Two parallel rods carry a 1.83 kg steel block that slides from side to side to steer a wheel. Each rod spans the 115 mm between the inner faces of two 2.28 mm aluminium flanges, which have a 4.5 mm hole on the rod's axis at each end. The block rides on flanged polymer bushes of 8 mm bore, and a rubber ring of 7.5 mm bore grips the rod at each end as a stop. One rod may have to take the whole 18 N when the wheel swings, and a stalled steering servo can tilt the block with 1.7 N m. The block moves at up to 80 mm/s, unlubricated, in indoor air that can be damp in storage. Two rods are needed a year.

Polymer bushes want a hard, smooth, rustproof partner. I use ground shaft steel, 7.938 mm in diameter, with about 10 µm of hard chrome. That leaves some 0.06 mm of play in the 8 mm bushes, as the diameter includes the chrome.

Stiffness is no problem. With 18 N in mid-span the bending stress is 18 × 115 / 4 / 49 = 11 MPa, and the sag is near 0.01 mm. If one rod took the whole tilt, that would add at most 1700 / 49 = 35 MPa.

The ground surface comes with the stock, so only the ends are worked on the lathe. The rod is faced to 115 mm and butts against both flanges, so it also sets their distance. Each end has an M4 thread 10 mm deep, with the drill run 3 mm further to give the tap room. A screw through the flange then holds the rod without a collar or clip. Chamfers of 0.4 mm let the bushes and rubber rings slide on uncut.

The part in CadQuery (millimetres):

```python
"""Guide rod."""

import cadquery as cq

LEAD = 0.4  # lead-in chamfer
CRADLE_Y = 57.5
GUIDE_D = 7.938
GUIDE_THREAD = 10

rod = cq.Workplane("XY").circle(GUIDE_D / 2).extrude(CRADLE_Y, both=True)
for end in ("<Z", ">Z"):  # an M4 hole in each end, drilled on past its thread
    rod = rod.faces(end).workplane().cboreHole(3.3, 4, GUIDE_THREAD, GUIDE_THREAD + 3)

result = rod.faces("<Z or >Z").edges().chamfer(LEAD)
```
